Behind the door of a load center, a steel inner cover hides all live parts. The main breaker sits deeper than this cover, and the user must reach its handle through a window. This part closes the space between window and breaker.

From the window's centre and the cover's front face:

- Cover: 1.5 mm sheet, window 104.6 mm wide and 125.6 mm high.
- Breaker: its case, 114 mm wide and 178 mm high, has its face 20.5 mm behind the datum. A nose 34 mm wide and 87 mm high stands 10.5 mm out from the case. The handle on it swings up and down by 22.5 degrees each way.
- Behind the cover, a terminal shield starts 63 mm above the centre.

A hand pushing with 100 N must not reach anything live. The part stays on the cover when that is taken out for service. It must be flame retardant and fitted without tools. Yearly number: 10,000.

The handle's tip is only about level with the cover, so I make a recessed tray that gives the hand room and closes everything round the breaker's nose.

The well is 100 x 121 mm and leaves about 33 mm for fingers on each side of the nose. Its floor has a 38 x 91 mm window, 2 mm clear of the nose all round. The floor's underside is 20 mm behind the cover's face, only 0.5 mm from the breaker's case, so a hard push comes to rest on the case. The well's upper wall passes just below the terminal shield.

A 2.4 mm flange laps the cover by 8.7 mm all round. Four ramps on the long walls snap behind the sheet; each catches about 0.7 mm, with 0.4 mm of play behind it.

Flame-retardant PC-ABS is tough and flexes enough for the snaps. The tray is injection moulded with 2 mm walls and 1 degree of draft. Two slides form the ramps.

The part in CadQuery (millimetres):

```python
"""Breaker insert. z = 0 is the dead front's face."""

import cadquery as cq

T = 1.5
FRONT_T = T
INSERT_SIZE, INSERT_FLANGE, WELL_SIZE, WELL_DEPTH, INSERT_WALL = (122, 143), 2.4, (100, 121), 20, 2
INSERT_WINDOW = (38, 91)
BARB, BARB_L, BARB_Y, BARB_PLAY = 1, 14, 22, 0.4


def rounded(width, height, radius):
    return cq.Sketch().rect(width, height).vertices().fillet(radius)


outer = [size + 2 * INSERT_WALL for size in WELL_SIZE]
body = (
    cq.Workplane("XY")
    .placeSketch(rounded(*INSERT_SIZE, 5))
    .extrude(INSERT_FLANGE)
    .faces(">Z")
    .edges()
    .chamfer(1)
)
well = (
    cq.Workplane("YX")
    .placeSketch(rounded(*reversed(outer), 1 + INSERT_WALL))
    .extrude(WELL_DEPTH, taper=1)
)
cavity = (
    cq.Workplane("YX")
    .workplane(offset=-INSERT_FLANGE)
    .placeSketch(rounded(*reversed(WELL_SIZE), 1.5))
    .extrude(INSERT_FLANGE + WELL_DEPTH - INSERT_WALL, taper=1)
)
body = body.union(well).cut(cavity)
body = body.faces(">Z[1]").edges().fillet(0.8)
body = body.faces("<Z").edges().fillet(2.4)
window = cq.Workplane("XY").placeSketch(rounded(*INSERT_WINDOW, 1)).extrude(-WELL_DEPTH)
body = body.cut(window)

# ramps on the long walls snap behind the dead front
x, z = outer[0] / 2, -FRONT_T - BARB_PLAY
barb = (
    cq.Workplane("XZ")
    .polyline([(x - 1, z), (x - 1, z - 8), (x + BARB, z - 0.6), (x + BARB, z)])
    .close()
    .extrude(BARB_L / 2, both=True)
)
for y in (-BARB_Y, BARB_Y):
    ramp = barb.translate((0, y, 0))
    body = body.union(ramp).union(ramp.mirror("YZ"))

result = body
```
